A camera stabiliser's handgrip turns on a 15 mm tube and is locked by a split clamp. This part is the hand lever that pulls the clamp shut.

- An M3 screw leaves the clamp's flat face 10.5 mm above the tube's axis. The face is 10 mm from that axis.
- The screw threads across a loose steel pin, 5 mm in diameter and 9 mm long, on which the lever swings.
- The lever presses on a hardened washer, 9 mm across and 1 mm thick, lying on the face.
- Below the screw the clamp is a ring of 10 mm radius. The lever should lie close to it, out of the way of fingers.
- Locked, the screw carries about 480 N, reached 0.1 mm after touching. Thumb force should stay below 50 N.
- It must stay locked by itself and stop after a quarter turn.
- Outdoor use; 2,000 a year.

A cam made in one piece with its tail does the job. It is milled from 6061-T6, since the washer is the hardened partner.

The cam has a radius of 5.3 mm and its centre is 0.6 mm off the pin, so a quarter turn releases 0.5 mm, five times the clamping stroke. Locked, it stands about 9 degrees past its highest point, so the load holds it shut.

Locked, the cam rubs on the washer 5.9 mm from the pin's axis. With friction of 0.2 on cam and pin, turning takes 480 x 0.2 x (5.9 + 2.5) = 806 N mm. The tail reaches nearly 24 mm from the pin; pushed at 18 mm, that is 45 N. At the highest point the stroke is 0.108 mm and the screw carries about 520 N, so the thumb needs 520 x 0.2 x 8.4 / 18 = 49 N to pass it, only just below the 50 N allowed.

The cam and slot are turned 20 degrees from the tail, which therefore tucks in beside the ring. The slot is 3.6 mm wide for the M3 screw, and its two end faces meet the screw at locked and open. The body is 9 mm wide, like the pin; the tail is waisted and has a shallow recess on each side.

The part in FreeCAD (millimetres):

```python
"""Grip lever: origin on the pin's axis, which is z; the tail lies along x, 20 degrees from the clamp's face when locked."""

import math

import FreeCAD as App
import Part
from FreeCAD import Vector

STUD_R = 1.5
CAM_R, CAM_CENTRE = 5.3, (-0.1, -0.6)
LEVER_W = 9
LEVER_SLOT = 3.6
GRIP_LEVER_TUCK = 20            # its tail lies against the clamp's ring
LEVER_TAIL = [(0, 4.7), (8, 4.2), (16, 1.7), (21, 0.5), (23.5, 1.2), (23.8, -0.2), (20.8, -1.4), (14, -0.9), (8, -1.3), (3.4, -4.4)]
LEVER_WAIST, WAIST_R = [(6, 4.65), (18, 3), (25, 3.6)], 25
LEVER_RECESS, LEVER_RECESS_AT = [(4, 3), (13.5, 1), (4, -1.2)], 2.6
BARREL_D = 5


def outline(points, radius=0):
    """A face through the points; radius rounds all corners, or those that a dictionary names by number."""
    radii = radius if isinstance(radius, dict) else dict.fromkeys(range(len(points)), radius)
    corners = [Vector(x, y, 0) for x, y in points]
    ends, arcs = [], []
    for k, p in enumerate(corners):
        r = radii.get(k, 0)
        if not r:
            ends.append((p, p))
            arcs.append(None)
            continue
        u = (corners[k - 1] - p).normalize()
        v = (corners[(k + 1) % len(corners)] - p).normalize()
        half = u.getAngle(v) / 2
        length = r / math.tan(half)
        start, end = p + u * length, p + v * length
        middle = p + (u + v).normalize() * (r / math.sin(half) - r)
        ends.append((start, end))
        arcs.append(Part.Arc(start, middle, end).toShape())
    edges = []
    for k, arc in enumerate(arcs):
        if arc:
            edges.append(arc)
        edges.append(Part.LineSegment(ends[k][1], ends[(k + 1) % len(ends)][0]).toShape())
    return Part.Face(Part.Wire(edges))


tuck = GRIP_LEVER_TUCK
base = Vector(0, 0, -LEVER_W / 2)

cam_centre = App.Rotation(Vector(0, 0, 1), tuck).multVec(Vector(*CAM_CENTRE, 0))
cam = Part.makeCylinder(CAM_R, LEVER_W, cam_centre + base)
tail = outline(LEVER_TAIL, {1: 30, 2: 30, 3: 5, 4: 0.5, 5: 0.5, 6: 5, 7: 30, 8: 7})
tail = tail.translated(base).extrude(Vector(0, 0, LEVER_W))
lever = cam.fuse(tail).removeSplitter()
lever = lever.cut(Part.makeCylinder(BARREL_D / 2, LEVER_W + 2, base - Vector(0, 0, 1)))

slot = outline([(-8, -8), (STUD_R, -8), (STUD_R, 8), (-2.5, 8), (-2.5, STUD_R), (-8, STUD_R)])
slot = slot.translated(Vector(0, 0, -LEVER_SLOT / 2)).extrude(Vector(0, 0, LEVER_SLOT))
lever = lever.cut(slot.rotated(Vector(0, 0, 0), Vector(0, 0, 1), tuck))

for s in (1, -1):
    waist = [(x, s * y) for x, y in (*LEVER_WAIST, (LEVER_WAIST[2][0], 6), (LEVER_WAIST[0][0], 6))]
    waist = outline(waist, {1: WAIST_R}).rotated(Vector(0, 0, 0), Vector(1, 0, 0), 90)
    lever = lever.cut(waist.translated(Vector(0, -8, 0)).extrude(Vector(0, 16, 0)))
    recess = outline(LEVER_RECESS, 0.85).translated(Vector(0, 0, s * LEVER_RECESS_AT))
    lever = lever.cut(recess.extrude(Vector(0, 0, s * 3)))

result = lever.removeSplitter()
Part.show(result)
```
